Beside each soft climbing ring of a pool robot's roller there is a strip of floor that nothing sweeps; this brush covers it. It sits on the outer end of a plastic tube, 48 mm across, with two opposite keys 3 mm wide and 1.2 mm high. Measured from the tube's end, the ring's free face is 16 mm in, and the ring may be squeezed by 1 mm. An end wheel closes the other side at the tube's end.

The ring is 100 mm across and must still touch the floor, so the brush should reach about 2 mm beyond it and lie over under roughly 0.1 N. It turns at 60 rpm in both directions, in chlorinated water with sand, and must not creep round the tube. Dealers replace it by hand. Yearly need: 60,000.

Soft TPE bends under this small force and can be moulded with its fins in one piece. The brush is a 17 mm long sleeve, which squeezes the ring by the permitted 1 mm and leaves no gap.

Twelve blades run along the roller out to 52 mm radius, 2 mm past the ring. At 1 mm thick and 25 mm long they fold easily in either direction. Between them stand twelve short fins set across the roller, 1.5 mm lower, which sweep sideways when the robot turns.

The bore is 0.6 mm smaller than the tube in diameter, so the sleeve grips by its own stretch and needs no glue. Two slots fit over the keys and take the torque. The mould parts through the single row of cross fins, and the long blades lie along its draw.

The part in build123d (millimetres):

```python
"""End brush. Z runs outward from its inner end, which presses on the ring; the tube's end lies at z = 17."""

import math
from build123d import *

BRUSH_R = 52
TUBE_R = 24
BLADES = 12
FIN_T = 1
END_BRUSH_W = 17
STRETCH = 0.3
TUBE_KEY = (3, 1.2)


def outline(corners, inset=0.0):
    """A face through corners (u, v, radius), counter-clockwise, moved inward by inset."""
    points, bends = [Vector(c[0], c[1]) for c in corners], []
    for k, here in enumerate(points):
        before, after = (here - points[k - 1]).normalized(), (points[(k + 1) % len(points)] - here).normalized()
        turn = math.atan2(before.cross(after).Z, before.dot(after))
        here = here + Vector(0, 0, 1).cross(before + after) * (inset / (1 + before.dot(after)))
        r = max(corners[k][2] - math.copysign(1, turn) * inset, 0.4) if len(corners[k]) > 2 and corners[k][2] else 0
        reach = r * math.tan(abs(turn) / 2)
        bends.append((here - before * reach, before, here + after * reach, r))
    edges = []
    for k, (start, way, end, r) in enumerate(bends):
        edges.append(Edge.make_line(bends[k - 1][2], start))
        if r:
            edges.append(Edge.make_tangent_arc(start, way, end))
    return Face(Wire(edges))


def profile(*points, plane=Plane.XZ):
    """A section through points (r, z). A pair of points is an arc through the first to the second."""
    edges, here = [], points[0]
    for step in (*points[1:], points[0]):
        if isinstance(step[0], tuple):
            edges.append(Edge.make_three_point_arc(here, *step))
            here = step[1]
        elif step != here:
            edges.append(Edge.make_line(here, step))
            here = step
    return plane * Face(Wire(edges))


def block(x, y, z):
    (x0, x1), (y0, y1), (z0, z1) = sorted(x), sorted(y), sorted(z)
    return Solid.make_box(x1 - x0, y1 - y0, z1 - z0, Plane((x0, y0, z0)))


width = END_BRUSH_W
count = 1
fins = (0,)
collar = 0.0

hub, half, length, bore = TUBE_R + 3, width / 2, width * count, TUBE_R - STRETCH
middles, (key_w, key_h) = [(k + 0.5) * width for k in range(count)], TUBE_KEY
blades = [corner for z in middles for corner in ((hub + 2, z - half + 0.45), (BRUSH_R, z - half + 1.05, 2.5),
                                                 (BRUSH_R, z + half - 1.05, 2.5), (hub + 2, z + half - 0.45))]
row = Plane.XZ.offset(-FIN_T / 2) * outline([(hub - 1, 0), *blades, (hub - 1, length)])
fin = outline([(hub - 1.5, -4.4), (BRUSH_R - 1.5, -4.2), (BRUSH_R - 1.5, 4.2), (hub - 1.5, 4.4)])
mouth = [(TUBE_R + 1.1, collar), (TUBE_R + 1.15, 0)] if collar else []
with BuildPart() as part:
    revolve(profile((hub, 0), (hub, length), (bore, length), (bore, collar + 1.2), (bore + 0.7, collar), *mouth), Axis.Z)
    with PolarLocations(0, BLADES):
        add(Solid.extrude(row, (0, -FIN_T, 0)))
    with PolarLocations(0, BLADES, 180 / BLADES):
        add(block((hub - 1.5, hub + 0.1), (-4.7, 4.7), (0, length)))    # the land on which the fins stand
        add([Solid.extrude(Pos(0, 0, z + dz - FIN_T / 2) * fin, (0, 0, FIN_T)) for z in middles for dz in fins])
    add(block((-key_w / 2 - 0.1, key_w / 2 + 0.1), (-TUBE_R - key_h - 0.1, TUBE_R + key_h + 0.1), (-1, length + 1)), mode=Mode.SUBTRACT)

result = part.part
```
